A hollow arch carries a driverless truck's sensor head above its screen. Its front and rear walls are alike, and one such wall is wanted. Narrow strips, 3 thick, close the arch between the two walls, which measure 44 over their outsides.

Datum: the foot plates' top and the truck's middle.
- Each leg passes a slot in the deck, from 133 to 186 off the middle.
- A screen housing 222 wide stands between the legs, up to 250 high.
- The head's neck, 152 wide, stands on the arch at 450 and is welded to its top strip. Brackets brace it with M4 screws into the front wall, at ±66 and 14 below the top.
- Cables run inside the arch.
- Someone pulling the head gives 300 N m front to back at the feet, shared by both legs.
- 240 a year.

The sensors need an arch that doesn't sway, and a closed box is the stiffest shape for its weight. Cutting each wall as one whole arch from 3 mm S235 leaves no joint at the shoulders, where separate legs and crossbar would need one.

The legs run from 136 to 183 off the middle: 3 mm inside their slots and 25 from the screen housing. Above 320 they lean inward to a crossbar 45 deep whose top is at 450. The corners are rounded, 30 outside and 15 inside, so the closing strips can be bent round them.

With its strips each leg is a box of 47 x 44 x 3, with a modulus of 6,600 mm³. Half the pull, 150 N m, makes 23 MPa.

Both walls get the M4 threads and both have all edges broken, so either can be used in front and nothing can be fitted the wrong way round.

CAD program (CadQuery, mm):

```python
"""Yoke face.

The truck's y and z are x and y here: x runs left from the truck's middle, y up from the floor.
The foot plates' top lies at y = 1258.
"""

import cadquery as cq

TOP_SHELF_Z = 1250
YOKE_T = 3
YOKE_FOOT_T = 8
YOKE_Z0 = TOP_SHELF_Z + YOKE_FOOT_T
YOKE_OUT, YOKE_IN, YOKE_R = [(183, YOKE_Z0), (183, 1585), (132, 1708)], [(136, YOKE_Z0), (136, 1580), (100, 1663)], (30, 15)
NECK_Z0 = YOKE_OUT[-1][1]
KNEE_Y = 66
KNEE_DROP = 14
EDGE_BREAK = 0.4  # the long cut edges that a hand can meet are dressed with the grinder before coating
SIDES = (-1, 1)  # right, left


def both_sides(half):
    """The corners of one half (y, z), followed by their mirror image."""
    return [*half, *[(-y, z) for y, z in reversed(half)]]


def yoke_plate(corners, radius):
    """A plate within a yoke path, rounded at all corners but those at the foot."""
    return (
        cq.Workplane("XY")
        .polyline(both_sides(corners))
        .close()
        .extrude(YOKE_T)
        .edges("|Z")
        .edges("not <Y")
        .fillet(radius)
    )


result = (
    yoke_plate(YOKE_OUT, YOKE_R[0])
    .cut(yoke_plate(YOKE_IN, YOKE_R[1]))
    .faces("|Z")
    .edges()
    .chamfer(EDGE_BREAK)  # either face may go outward
    .faces(">Z")
    .workplane(origin=(0, 0, 0))
    .pushPoints([(s * KNEE_Y, NECK_Z0 - KNEE_DROP) for s in SIDES])
    .hole(4)
)
```
